A waitress-shaped robot seems to hold its dish rack on outstretched hands. This is the right one, seen from close by. It carries nothing: a steel tube inside it bears the rack.

Distances ahead are from the wrist, heights from the arm's level axis.
- Forearm's end: 54 mm across, bored 49 mm, 12 deep.
- Tube: 22 mm across, on the axis, ending 100 ahead.
- A rubber buffer 20 mm across stands on the tube 80 ahead, from 12.5 mm upward, and must move freely.
- The rack's shelf lies 32.5 above the axis; its side frame is 47.5 outboard.
- It should read as a slender open hand with the thumb inward, about 160 long.
- It must withstand wiping and knocks from plates.

The yearly need is 120.

The hand's outside would leave a mould that opens up and down, but no solid core could be drawn from its hollow through the 22 mm holes, and 120 a year doesn't pay for a complicated mould. Powder printing in PA12 needs no mould and no supports, and the nylon is tough enough for knocks.

The body is drawn through six sections, from a 54 mm round at the wrist, flush with the forearm, to flat fingertips 158 mm ahead. The thumb is a rounded bar of 20 mm on the inner side. At its thickest the hand rises 27 mm above the axis, so it passes under the shelf.

It is hollow with a 2 mm wall, which makes room for the tube and saves powder. A spigot of 48.6 mm, 10 long, enters the forearm with 0.2 mm all round for glue. The root has a 22.3 mm hole that steadies the hand on the tube. A 22 mm hole in the top leaves the buffer 1 mm all round. Loose powder comes out through both.

The model, in FreeCAD:

```python
"""Right hand. z runs to the finger tips, x inward, y up."""

import math
import FreeCAD as App
import Part
from FreeCAD import Vector

WRIST_R = 27
FOREARM_L = 242
WRIST_BORE = 49
WRIST_PLAY = 0.4
TUBE_HOLE = 22.3
BUFFERS = (215, 322)
BUFFER_HOLE = 22
HAND_ROWS = [(0, -27, 0, 27, 27, 2, 2), (30, -28, 1, 33, 25, 2.2, 2.2), (75, -27, 8, 50, 24, 2.6, 2.6), (115, -20, 14, 52, 20, 2.6, 2.6), (145, 0, 22, 46, 13, 2.3, 2.3), (158, 19, 27, 35, 4, 2, 2)]
HAND_WALL, HAND_SPIGOT, THUMB = 2, 10, ((24, 8, 40), (56, 12, 98), 10)


def sin(angle):
    return math.sin(math.radians(angle))


def cos(angle):
    return math.cos(math.radians(angle))


def bisect(values, place):
    """How many of the rising values lie at or below place."""
    return sum(1 for v in values if v <= place)


def row_at(rows, place):
    """The row between the given ones, on curves that never overshoot them."""
    rates = [[(v - u) / (b[0] - a[0]) for u, v in zip(a, b)] for a, b in zip(rows, rows[1:])]
    slopes = [rates[0], *([2 * p * q / (p + q) if p * q > 0 else 0 for p, q in zip(a, b)] for a, b in zip(rates, rates[1:])), rates[-1]]
    k = min(max(bisect([r[0] for r in rows], place) - 1, 0), len(rows) - 2)
    h = rows[k + 1][0] - rows[k][0]
    t = (place - rows[k][0]) / h
    return [(1 + 2 * t) * (1 - t) ** 2 * a + t * (1 - t) ** 2 * h * p + t * t * (3 - 2 * t) * b + t * t * (t - 1) * h * q for a, b, p, q in zip(rows[k], rows[k + 1], slopes[k], slopes[k + 1])]


def skin_point(rows, z, angle):
    _, front, mid, back, half, n_front, n_back = row_at(rows, z)
    deep, n = (back - mid, n_back) if cos(angle) > 0 else (mid - front, n_front)
    r = (abs(cos(angle)) ** n + abs(sin(angle)) ** n) ** (-1 / n)
    return Vector(mid + deep * r * cos(angle), half * r * sin(angle), z)


def skin_normal(rows, z, angle):
    around = skin_point(rows, z, angle + 0.5) - skin_point(rows, z, angle - 0.5)
    return around.cross(skin_point(rows, z + 0.05, angle) - skin_point(rows, z - 0.05, angle)).normalize()


def skin_ring(rows, z, depth, level=None):
    """The closed outline that lies depth under the skin at height z; at a body's end it is carried along the skin to one level."""
    points = []
    for angle in (7.5 + 15 * k for k in range(24)):
        normal = skin_normal(rows, z, angle)
        point, uphill = skin_point(rows, z, angle) - normal * depth, Vector(0, 0, 1) - normal * normal.z
        points.append(point if level is None else point + uphill * ((level - point.z) / uphill.z))
    curve = Part.BSplineCurve()
    curve.interpolate(Points=points, PeriodicFlag=True, Parameters=[float(k) for k in range(25)])
    return Part.Wire([curve.toShape()])


def lofted(rows, z0, z1, depth=0, count=20):
    """A smooth solid from z0 to z1, depth under the skin of these rows, through outlines at even steps along its flank."""
    heights = [z0 + (min(z1 + max(depth, 0), rows[-1][0]) - z0) * k / 200 for k in range(201)]
    flank = [skin_point(rows, z, 90) for z in heights]
    run = [0]
    for a, b in zip(flank, flank[1:]):
        run.append(run[-1] + (b - a).Length)
    between = [skin_ring(rows, heights[bisect(run, run[-1] * k / (count - 1))], depth) for k in range(1, count - 1)]
    rings = [skin_ring(rows, z0, depth, z0), *between, skin_ring(rows, heights[-1], depth, z1)]
    return Part.makeLoft(rings, True, False, False, 8)


def capsule(root, tip, radius):
    """A round bar from root to tip with a ball at each end."""
    along = (tip - root).normalize()
    side = along.cross(along.cross(Vector(0, 1, 0))).normalize()
    start, end = root - along * radius, tip + along * radius
    low, high = root + side * radius, tip + side * radius
    profile = Part.Wire([
        Part.Arc(start, root + (side - along) * (radius * sin(45)), low).toShape(),
        Part.LineSegment(low, high).toShape(),
        Part.Arc(high, tip + (side + along) * (radius * sin(45)), end).toShape(),
        Part.LineSegment(end, start).toShape(),
    ])
    return Part.Face(profile).revolve(root, along, 360)


root, tip, radius = Vector(*THUMB[0]), Vector(*THUMB[1]), THUMB[2]
hand = lofted(HAND_ROWS, 0, HAND_ROWS[-1][0], count=12)
hand = hand.fuse(capsule(root, tip, radius))

spigot = Part.makeCylinder((WRIST_BORE - WRIST_PLAY) / 2, HAND_SPIGOT, Vector(0, 0, -HAND_SPIGOT))
spigot = spigot.makeChamfer(1, [e for e in spigot.Edges if e.BoundBox.ZMax < -HAND_SPIGOT + 0.01])
hand = hand.fuse(spigot).removeSplitter()

hand = hand.cut(lofted(HAND_ROWS, HAND_WALL, HAND_ROWS[-2][0], HAND_WALL, 10))
hand = hand.cut(Part.makeCylinder(TUBE_HOLE / 2, HAND_SPIGOT + HAND_WALL + 1, Vector(0, 0, -HAND_SPIGOT)))
hand = hand.cut(Part.makeCylinder(BUFFER_HOLE / 2, WRIST_R + 5, Vector(0, WRIST_R + 5, BUFFERS[1] - FOREARM_L), Vector(0, -1, 0)))

result = hand
Part.show(result)
```
